This part carries the brake cam of a rope descender and also houses the button that latches the cover. Heights are from the top of the body's boss, positive towards the cover.

- Body: aluminium, 15.0 mm hole from 0 to −12 mm, with a 45° countersink behind, 1.2 mm deep and 17.4 mm across. A pawl passes 0.1 mm behind the body, across this hole, so nothing may stand out there. Steel is set into the body wet, with jointing compound, against corrosion.
- Cam's bush: about 15.93 mm bore, 10.93 mm long, standing on the boss. It needs 0.07 mm of end play. Above it is a 19.5 mm recess; the cover passes at 13.5 mm.
- Button: 11.9 mm across, underside at 10 mm, pressed in by 4 mm. Its 4.8 mm stem reaches −4 mm, where a 7 mm washer stops it from coming out. A screw is fitted there from behind.
- Button spring: 8 mm across, from 0.5 to 10 mm.
- Load: 6.7 kN sideways at 4.5 mm in use. In an overload it may bend but not break.
- Must never work loose. Wet use; 4,000 a year.

It has to be hollow, strong and fixed for good, so I turn it from bar and flare its end in the countersink. The lip's bore goes from 12 to 14.4 mm, a 20% stretch, which a tempered hard steel would not survive. Cold-drawn 304 stainless to ASTM A276 condition S stretches 25% and yields at about 515 MPa; harder-drawn bar would split. Annealed bar yields at about 205 MPa: it would hold in use, but start to bend at 2.2 times that load.

The 14.96 mm tail fills the body's hole. The 15.87 mm journal stands on the boss, which fixes the 11.0 mm between boss and head for the bush. The head is 19 mm by 2 mm.

Inside, a 12 mm bore stops the button at 6 mm, an 8.5 mm bore seats the spring at 0.5 mm, and a 5 mm hole guides the stem down to a 7.5 mm bore for washer and screw. That leaves a 5 mm wall where bending peaks: 6,700 × 4.5 / 325 = 93 MPa. Only the last 2.5 mm is thinned to a 1.5 mm lip, so flaring doesn't stretch the seat.

The model, in CadQuery:

```python
"""Axle, its lip flared. Levels here are 25 mm higher than the brief's heights: the boss's top is at 25."""

import cadquery as cq

BACK = 13
TOP = 38
PLAY = 0.06
TIGHT = 0.07
BOSS_TOP = 25
AXLE_HEAD = 19
BUTTON_D = 12
STROKE = 4
AXLE_D = 16
AXLE_TAIL = 15
HEAD_T = 2
BUTTON_UNDER = 35
AXLE_LIP_D, AXLE_LIP_END = 12, 15.5  # only a thin lip is flared, so that the seat isn't stretched
STEM_D, STEM_END, SPRING_BORE, SPRING_SEAT, SCREW_BORE = 5, 21, 8.5, 25.5, 7.5
SINK = 1.2


def turned(profile):
    """A round piece from its (diameter, level) corners."""
    return (
        cq.Workplane("XZ")
        .polyline([(d / 2, z) for d, z in profile])
        .close()
        .revolve(360, (0, 0), (0, 1))
    )


AXLE = [(AXLE_TAIL - 0.04, BACK + SINK), (AXLE_TAIL - 0.04, BOSS_TOP), (AXLE_D - PLAY - TIGHT, BOSS_TOP),
        (AXLE_D - PLAY - TIGHT, TOP - HEAD_T), (AXLE_HEAD, TOP - HEAD_T), (AXLE_HEAD, TOP - 0.3), (AXLE_HEAD - 0.6, TOP)]
end = BACK
flare = 2 * SINK

lip = [(0, AXLE_LIP_END), (AXLE_LIP_D, AXLE_LIP_END), (AXLE_LIP_D, BACK + SINK), (AXLE_LIP_D + flare, end)]
axle = (
    turned([*lip, (AXLE[0][0] + flare, end), *AXLE, (0, TOP)])
    .faces(">Z").workplane(origin=(0, 0, TOP)).hole(BUTTON_D, TOP - (BUTTON_UNDER - STROKE))
    .faces(">Z").workplane(origin=(0, 0, TOP)).hole(SPRING_BORE, TOP - SPRING_SEAT)
    .faces(">Z").workplane(origin=(0, 0, TOP)).hole(STEM_D)
    .faces("<Z").workplane(origin=(0, 0, BACK)).hole(SCREW_BORE, STEM_END - BACK)
)

result = axle
```
